This panel closes one side of a street machine's control cabinet, whose electronics give off about 18 W. Measure from the corner where a sloping rail's underside meets an upright post. The rail falls forward at 35.5 degrees. A 25.4 mm leg stands with its axis 238 mm ahead of the post, and a 19 mm diagonal runs from the post, 229 mm below the corner, to the leg, 532 mm below it. Three 3.2 mm pilot holes wait in a steel strip 2.1 mm inside the frame's outer face: 100 and 210 mm ahead of the post, 11 mm below the rail, and 9 mm ahead, 187 mm down. The strip reaches 22 mm below the rail and, down to 202 mm below the corner, 17 mm ahead of the post. The outer sides of leg and diagonal lie 3.2 and 6.4 mm inside the frame's outer face. People brush past it in rain and sun. 200 are needed a year.

Nothing but its own weight and a passing elbow loads this panel, so flat 1.2 mm aluminium will do. In the 2.1 mm recess it lies 0.9 mm below the frame's face. The outline follows the bay: 2 mm short of rail and post, its front edge over the leg and its lower edge over the diagonal, so the tubes stop the edges that have no screws when an elbow pushes them in: the leg after about 1.8 mm, since the edge ends 4 mm short of its axis, the diagonal after 4.3 mm near the post and up to 5.7 mm toward the leg.

The cabinet's heat leaves through 25 slanted slots, 6 mm wide, in a row along the lower edge and a double column beside the post. Together they measure about 4,600 mm². The strip covers half the width of the four nearest the post, so about 4,200 mm² is open. The slots have no hoods, which would stand out past the frame's face, only 0.9 mm above the panel, where people brush past. Driven rain comes in through them, so IP65 is asked of the designer of the electronics for all that is live behind the panel: a fanless computer in a closed metal case of 150 x 110 x 45 mm, a box of 110 x 80 x 60 mm round the fuse block, and a sealed coil and plug on the air dump valve, with every lead through a gland or a sealed plug. The model doesn't have these cases yet, and it must have them before the panel is made. The cases pass their heat to the cabinet's air, and the slots let it out. The three screw holes are 4.6 mm, which leaves a 4.2 mm tapping screw 0.2 mm all round. That is enough, since the three pilots are cut in one strip; weld scatter in the frame goes into the gaps at rail and post. Laser cutting makes outline, slots and holes in one pass. The edges get a 0.2 mm break, because hands touch them, and then powder coat.

CAD program (FreeCAD, mm):

```python
"""Side panel, drawn flat: x runs back toward the post, y up. The corner under the rail, from which the brief measures, lies at x = -350.2, y = 1106.9."""

import math
import FreeCAD as App
import Part
from FreeCAD import Vector


def tan(degrees):
    return math.tan(math.radians(degrees))


def grid(xs, ys):
    return [(x, y) for x in xs for y in ys]


RAIL_W, RAIL_H = 31.75, 44.45
THIN = 1.21
EDGE_BREAK = 0.2  # of the cut edges; 0 gives the sheet as it is cut, before brushing
TAPPING_CLEAR = 4.6
FRONT_POST_X = -328
FRONT_POST_FACE = FRONT_POST_X - RAIL_H / 2
NOSE_X, NOSE_Z, RAIL_SLOPE = -606, 944, 35.5
RAIL_HALF = RAIL_W / 2 / math.cos(math.radians(RAIL_SLOPE))  # half the sloping rail, measured upright


def rail_z(x):
    """Height of the sloping rail's middle."""
    return NOSE_Z + (x - NOSE_X) * tan(RAIL_SLOPE)


SIDE_PANEL_SCREWS = [(x, rail_z(x) - RAIL_HALF - 11) for x in (-560, -450)] + [(FRONT_POST_FACE - 9, 920)]


def poly(*corners):
    """A face with corners (x, y)."""
    points = [Vector(x, y, 0) for x, y in corners]
    return Part.Face(Part.makePolygon(points + points[:1]))


def upright(edge, thickness):
    """Whether an edge runs through the sheet, from one side to the other."""
    return abs(edge.CenterOfMass.z - thickness / 2) < thickness / 4


def break_edges(part, thickness, size):
    """Chamfers a sheet's rim and openings on both sides; round holes, which the screws' heads cover, stay square."""
    if not size:
        return part
    edges = [e for e in part.Edges if not upright(e, thickness) and len(e.Vertexes) > 1]
    return part.makeChamfer(size, edges)


edge_break = EDGE_BREAK

front, rear, low, rise = -584, FRONT_POST_FACE - 2, 588, 1.23
depth = Vector(0, 0, THIN)

part = poly(
    (front, low),
    (rear, low + (rear - front) * rise),
    (rear, rail_z(rear) - RAIL_HALF - 2),
    (front, rail_z(front) - RAIL_HALF - 2),
).extrude(depth)
part = part.makeFillet(2, [e for e in part.Edges if upright(e, THIN)])

feet = [(x, low + 9 + (x - front) * rise) for x in range(-578, -365, 13)]
feet += [(x, z + (x + 383) * rise) for x, z in grid((-383, -370), range(897, 1040, 45))]
slots = [
    poly((x, z), (x + 6, z + 6 * rise), (x + 6, z + 38), (x, z + 38 - 6 * rise)).extrude(depth)
    for x, z in feet
]
holes = [Part.makeCylinder(TAPPING_CLEAR / 2, THIN, Vector(x, z, 0)) for x, z in SIDE_PANEL_SCREWS]
part = part.cut(slots + holes)

result = break_edges(part, THIN, edge_break)
Part.show(result)
```
